Fixed shaft that carries the spinning blade of a combat robot. Quantity: three a year.

Positions are along the shaft, from the middle between two upright plates.
- Plates: 9 H7 holes, straight from 23.5 to 27.7 mm on each side; outer faces at 28 mm.
- Two HK0912 needle bearings, without inner rings, run on the shaft at -14.2 to -2.2 mm and 8 to 20 mm, at 16,650 rpm.
- A hit puts 2,550 N on the first bearing and 150 N on the second.
- A 2 mm end plate lies on each upright's outer face, and is held to the shaft by an M5 x 8 screw. Tightening it must not pull the uprights together.
- The shaft is pushed in from one side, through washers and bearings, by hand.
- Mass is tight.

The needles roll on the shaft itself, so it has to be hard and ground, yet tough enough inside for shocks. 16MnCr5 does both: it is turned, drilled and tapped, case-hardened between the threads, and ground to 8.99 mm.

It is drawn 56.1 mm long, 0.1 mm more than the nominal distance over the uprights. The end plates have to seat on its ends, so that their screws clamp steel instead of squeezing the uprights. Equal lengths do not ensure that: where the uprights measure 0.1 mm more, the screws can pull them together by as much. So the uprights are measured first, and the shaft is made 0.05 to 0.1 mm longer than that distance, which goes into the program as OVER_UPRIGHTS. This leaves 0.1 mm in all, at most, between the end plates and the uprights.

A 4.2 mm bore right through is the tap drill for both M5 threads and saves mass where bending stress is low. The hit gives 1,720 N x 17.2 mm / 68 mm³ = 435 MPa at the first bearing, which the steel's core carries. The threads are 7 mm deep, for 6 mm of screw. The 0.8 mm chamfers help the ends find the needles and the far hole.

CAD program (build123d, mm):

```python
"""Weapon shaft. Z runs along it from one end; the middle between the uprights is at half its length."""

from build123d import *

UP = (Align.CENTER, Align.CENTER, Align.MIN)
PITCH = {3: 0.5, 4: 0.7, 5: 0.8}
UPRIGHT_Y, UPRIGHT_T = 22, 6
UPRIGHT_OUT = UPRIGHT_Y + UPRIGHT_T
WEAPON_BEARING = (9, 13, 12)
SHAFT_D, SHAFT_TAP, SHAFT_LEAD_IN = WEAPON_BEARING[0], 7, 0.8
RACE_D = SHAFT_D - 0.01
OVER_UPRIGHTS = 2 * UPRIGHT_OUT  # nominal: the measured distance goes here before the shaft is made
SHAFT_EXCESS = 0.1  # 0.05 at least, so that the end plates seat on the shaft
SHAFT_L = OVER_UPRIGHTS + SHAFT_EXCESS


def under(x, y, z):
    return Location((x, y, z), (180, 0, 0))


d = RACE_D
length = SHAFT_L
thread = 5
depth = SHAFT_TAP
edge = SHAFT_LEAD_IN

with BuildPart() as rod:
    Cylinder(d / 2, length, align=UP)
    chamfer(rod.edges().filter_by(GeomType.CIRCLE), edge)
    with Locations(Location((0, 0, length)), under(0, 0, 0)):
        CounterBoreHole((thread - PITCH[thread]) / 2, thread / 2, depth, length / 2)

result = rod.part
```
